This part carries the right side of a biosafety cabinet on its stand and closes the end of the spill sump.

Datum: the stand rail's top, the cabinet's rear face and the casing's right outer face.

- The stand rail covers 0 to 30 mm inward.
- The casing wall takes the first 1.2 mm; the sump ends 3.7 mm inward. Leave room for sealant at the wall.
- The sump's underside rises from 17 mm at the rear to 23 mm at the front. Its open end must be closed to 87 mm high.
- The front starts 695 mm forward and leans back 7 degrees. The casing's sheets take 1.2 mm behind it and the first 2.4 mm at the rear; leave room for sealant there too.
- An M10 screw rises 15 mm inward and 255 mm forward, into a weld nut on this part's base. M8 locating studs, 16 mm high, stand 15 mm inward, 80 and 600 mm forward.
- Load: 1,050 N. Spills and 70% ethanol touch the sump end.
- 1,000 a year; fixings must stay outside the wet space.

Support and end closure can share one folded channel. I use 2 mm 304, laser cut, bent and welded to the sump, because spills reach its tall side.

The base is 75 mm wide. Its outer leg rises 87 mm and closes the sump. Its inner leg is cut to the sump's slope, from 17 to 23 mm high, so the floor is carried along its depth. The front end follows the 7 degree face. A 0.5 mm gap remains beside the casing for sealant.

The base has an 11 mm hole for the M10 screw and two 10 mm holes for the M8 studs. All three lie below the sump floor, so none pierces the wet space. A stainless M10 weld nut, 8 mm high, goes over the 11 mm hole before the sump is welded on, because no spanner reaches it afterwards.

If half the load reaches the inner leg, 525 N acts about 46 mm beyond the rail. That is 24 N m on a 690 x 2 mm section, or about 52 MPa.

The part in CadQuery (millimetres):

```python
"""Right wall foot.

x = 0 is the cabinet's middle, 550 mm inward from the casing's right outer face.
y = 0 is the cabinet's rear face, and forward is -y. z = 0 is the stand rail's top.
"""

from math import atan, cos, degrees, radians, tan
import cadquery as cq

THIN = 1.2
THICK = 2
CLEAR = {3: 3.4, 4: 4.5, 5: 5.5, 6: 6.6, 8: 10, 10: 11}  # clearance holes
BOND = 0.5  # gap for sealant between the stainless chamber and the coated casing
WIDTH = 1100
DEPTH = 695
BASE = 630
SLOPE = 7
HALF = WIDTH / 2
LEAN = tan(radians(SLOPE))
WALL = 60
FOOT_W = 75
TUBE_W = 30
LEG_X = HALF - TUBE_W / 2
BOLT_Y, LOCATOR_Y = -255, (-80, -600)
INSIDE = HALF - WALL
RIM_Z = 717
SUMP_X, SUMP_LOW, SUMP_FALL = HALF - THIN - BOND - THICK, 17, 6  # the sump falls to the rear

SUMP_FRONT = (SUMP_LOW + SUMP_FALL) * LEAN + THIN / cos(radians(SLOPE)) - DEPTH

x, height = SUMP_X + THICK, RIM_Z - BASE
rear = -2 * THIN - BOND
front = (THIN + BOND) / cos(radians(SLOPE)) - DEPTH

# inside of the folded channel
channel = (
    cq.Workplane("XY")
    .box(FOOT_W - 2 * THICK, 3 * DEPTH, height, centered=(True, True, False))
    .edges("|Y and <Z")
    .fillet(THICK)
    .translate((x - FOOT_W / 2, 0, THICK))
)

# underside of the sump
floor = (
    cq.Workplane("XY")
    .box(2 * INSIDE, 2 * DEPTH, height, centered=(True, True, False))
    .rotate((0, 0, 0), (1, 0, 0), degrees(atan(SUMP_FALL / (SUMP_FRONT + 2 * THIN))))
    .translate((0, -2 * THIN, SUMP_LOW))
)

bolts = cq.Workplane("XY").pushPoints([(LEG_X, BOLT_Y)]).circle(CLEAR[10] / 2).extrude(2 * THICK)
locators = cq.Workplane("XY").pushPoints([(LEG_X, y) for y in LOCATOR_Y]).circle(CLEAR[8] / 2).extrude(2 * THICK)

result = (
    cq.Workplane("YZ", origin=(x - FOOT_W, 0, 0))
    .polyline([(rear, 0), (rear, height), (front + height * LEAN, height), (front, 0)])
    .close()
    .extrude(FOOT_W)
    .edges("|Y and <Z")
    .fillet(2 * THICK)
    .cut(channel)
    .cut(floor)
    .cut(bolts)
    .cut(locators)
)
```
